One pin locks a robot's folding mast, both when it is up and when it lies flat. The pin needs an anchor on the roof.

Datum: midway between two M6 threads in the roof, 16 mm apart fore and aft. Sideways sizes count from there toward the mast.

- The pin lies sideways, 18 mm above the roof and level with the datum fore and aft. It is 8 mm thick, goes in from the side away from the mast, and grips 20 mm at most.
- Mast up: the pin holds a flat stay, 6.35 mm thick and 20 mm wide, whose nearer face is at 26.6 mm.
- Mast folded: it holds a tab whose far face is at 40.5 mm.
- The stay pulls with up to 670 N, forward and upward at 39°.
- Rain, and gloved hands close by.
- 30 a year.

An upright plate for the pin and a flat one for the screws make a simple angle, laser cut and bent from 4.76 mm 5052, which takes the 6 mm bend without cracking.

The pin's grip fixes where the upright stands. Its outer face is 20.9 mm from the screws, so the folded tab's far face is 19.6 mm away, just within 20. Its other face clears the stay by 1 mm.

Of the 670 N, 422 N lifts. The stay's middle is 29.8 mm from the screws, so the base bends with 12.6 N m. Across the two 6.6 mm holes, 27 mm of the 40 mm width remains, and the lift alone gives about 125 MPa. The forward pull twists the base as well and brings that to about 160, against a yield near 190.

The 8.2 mm pin hole is drilled after bending, because the bend's scatter would shift its height. The top corners are rounded to 8 mm and the piece is tumbled for the hands.

The part in CadQuery (millimetres):

```python
"""Stay foot. Its origin is on the roof, at the upright's face toward the mast; X runs away from the mast, and the brief's datum lies at x = 25.65."""

import cadquery as cq

SIDES = (-1, 1)
CLEAR = {3: 3.4, 4: 4.5, 5: 5.5, 6: 6.6, 8: 9, 10: 11}  # clearance holes for M3 to M10 screws
PLATE, SLAB = 4.76, 6.35
BEND = {PLATE: 6, SLAB: 8}
SPINE_BAR_X = 58
SPINE_BAR_PITCH = 16
LOCK_D = 8
STAY_X = 25
STAY_LIFT = 18
STAY_FOOT_L, STAY_FOOT_X = 40, STAY_X + SLAB + 1


def bar_holes(y, *xs):
    """The pairs of screws into the roof, one fore and one aft of y, at each x."""
    return [(x, y + s * SPINE_BAR_PITCH / 2) for x in xs for s in SIDES]


top, hole = STAY_LIFT + 12, SPINE_BAR_X - STAY_FOOT_X
length = hole + 10
bend = PLATE + BEND[PLATE]

foot = (
    cq.Workplane("XZ")
    .moveTo(0, top)
    .lineTo(0, bend)
    .tangentArcPoint((bend, 0), relative=False)
    .lineTo(length, 0)
    .lineTo(length, PLATE)
    .lineTo(bend, PLATE)
    .tangentArcPoint((PLATE, bend), relative=False)
    .lineTo(PLATE, top)
    .close()
    .extrude(STAY_FOOT_L / 2, both=True)
    .edges("|X and >Z")
    .fillet(8)
)
lock = cq.Workplane("YZ").center(0, STAY_LIFT).circle((LOCK_D + 0.2) / 2).extrude(PLATE)
screws = cq.Workplane("XY").pushPoints(bar_holes(0, hole)).circle(CLEAR[6] / 2).extrude(PLATE)

result = foot.cut(lock).cut(screws)
```
